This plate is the lower of two, 60 mm apart, that frame a 20 kg drone (50 a year, dry weather); each arm pulls it outward with 0.9 kN, and landings that bend it must leave no set. From its centre (x forward, y left, mm), M4 screws hold arm blocks on the 45° diagonals at radii 119 and 136, ±17 sideways, leg sockets at (±11, ±84) and (±11, ±96), rail hangers at (±55, ±114) and a canister at (±27, 114) and (±38, 114); M3 screws pass at (±82, ±26), (±14, ±39) and (±97, ±25). M3 screws also come from below, with no hand room above, at (±77, ±38), (±25, ±12) and (50, ±15), 20 mm grommets sit at (±48, ±68), 5 mm pegs enter at (45, ±101.5) and (−45, −101.5), a 114 mm wide nose begins at x = 104 and 38 mm leg bosses at y = ±112.

Landings bend the plate and must leave no set, so I choose 7075-T6, 2.5 mm thick. An arm's 0.9 kN over four screws gives 225 N / (4 × 2.5 mm²) = 23 MPa at each hole.

The outline is a 240 mm square with its corners cut 143 mm from the centre. That leaves 4.75 mm of metal outside the outermost arm holes. A notch back to x = 104, 120 mm wide, clears the nose by 3 mm on each side; the rear has the same notch. Two side notches, 40 mm wide and cut to y = ±110, clear the leg bosses.

The profile and most holes are laser-cut. Nobody can hold a nut above the ten screws that come from below, so those places take clinch nuts, of hardened stainless steel because ordinary ones are too soft to bite into 7075-T6. Their 4.2 mm holes are drilled in a jig. The plate is then anodised.

The part in FreeCAD (millimetres):

```python
"""Lower deck."""

import math
import FreeCAD as App
import Part
from FreeCAD import Vector

CLEAR = {2.2: 2.5, 2.5: 2.9, 2.9: 3.3, 3: 3.4, 4: 4.5, 5: 5.5}


def sin(degrees):
    return math.sin(math.radians(degrees))


def cos(degrees):
    return math.cos(math.radians(degrees))


def turned(u, v, angle):
    return u * cos(angle) - v * sin(angle), u * sin(angle) + v * cos(angle)


def four(u, v):
    return [(u, v), (-u, v), (-u, -v), (u, -v)]


PLATE = 2.5
DECK_HALF, DECK_CORNER, NOSE_NOTCH = 120, 143, 60
ARM_ANGLES = (-45, 45, 135, -135)  # front right, front left, rear left, rear right
ROOT_SCREWS = [(r, t) for r in (119, 136) for t in (-17, 17)]
LEG_SCREWS = [(x, y) for x in (-11, 11) for y in (84, 96)]
DECK_POSTS = four(82, 26)
DECK_CABLE_HOLES, DECK_CABLE_D = four(48, 68), 20
BOARD_SCREWS = four(14, 39)
MODULE_SCREWS = [(-15, 0), (15, 0)]
CONVERTER_X = 50
COMPUTER_SCREWS = four(25, 12)
COVER_HALF = 104
CANOPY_SCREWS, BELLY_SCREWS = four(97, 25), four(77, 38)
PEG_Y = 101.5
PEG_D = 5
CLINCH_HOLE = 4.2
STALK_X = 48
BRACKET_X = -52
LEG_BOSS_R = 19
LEG_BLOCK_Y = (77, 112)
HANGER_X = 55
HANGER_Y = 114
CAN_SCREWS = [(x, HANGER_Y) for x in (-38, -27, 27, 38)]


def holes(spots, d):
    return [Part.makeCylinder(d / 2, PLATE + 2, Vector(x, y, -1)) for x, y in spots]


def notch(x, y, length, width):
    return Part.makeBox(length, width, PLATE + 2, Vector(x - length / 2, y - width / 2, -1))


def octagon(front, back, side, corner):
    c = corner * math.sqrt(2)
    return [(front, front - c), (front, c - front), (c - side, side), (side - c, side), (-back, c - back), (-back, back - c), (side - c, -side), (c - side, -side)]


ROOT_HOLES = [turned(r, t, a) for a in ARM_ANGLES for r, t in ROOT_SCREWS]
LEG_HOLES = [turned(x, y, a) for a in (0, 180) for x, y in LEG_SCREWS]
UNDER_DECK_HOLES = COMPUTER_SCREWS + [(CONVERTER_X, x) for x, _ in MODULE_SCREWS]
BUTTRESSES = [(STALK_X - 3, 1), (STALK_X - 3, -1), (BRACKET_X + 7, -1)]

points = [Vector(x, y, 0) for x, y in octagon(DECK_HALF, DECK_HALF, DECK_HALF, DECK_CORNER)]
outline = Part.Face(Part.makePolygon(points + points[:1]))
deck = outline.extrude(Vector(0, 0, PLATE))
for side in (1, -1):
    deck = deck.cut(notch(side * DECK_HALF, 0, 2 * (DECK_HALF - COVER_HALF), 2 * NOSE_NOTCH))
    deck = deck.cut(notch(0, side * DECK_HALF, 2 * LEG_BOSS_R + 2, 2 * (DECK_HALF - LEG_BLOCK_Y[1] + 2)))
if deck.ShapeType != "Solid":
    deck = deck.Solids[0]
corners = [e for e in deck.Edges if e.BoundBox.ZLength > PLATE / 2]
deck = deck.makeFillet(2, corners)

cutters = holes(ROOT_HOLES + LEG_HOLES + CAN_SCREWS + four(HANGER_X, HANGER_Y), CLEAR[4])
cutters += holes(DECK_POSTS + BOARD_SCREWS + CANOPY_SCREWS, CLEAR[3])
cutters += holes(DECK_CABLE_HOLES, DECK_CABLE_D)
cutters += holes([(x, side * PEG_Y) for x, side in BUTTRESSES], PEG_D + 0.6)
cutters += holes(BELLY_SCREWS + UNDER_DECK_HOLES, CLINCH_HOLE)
deck = deck.cut(cutters)

result = deck
Part.show(result)
```
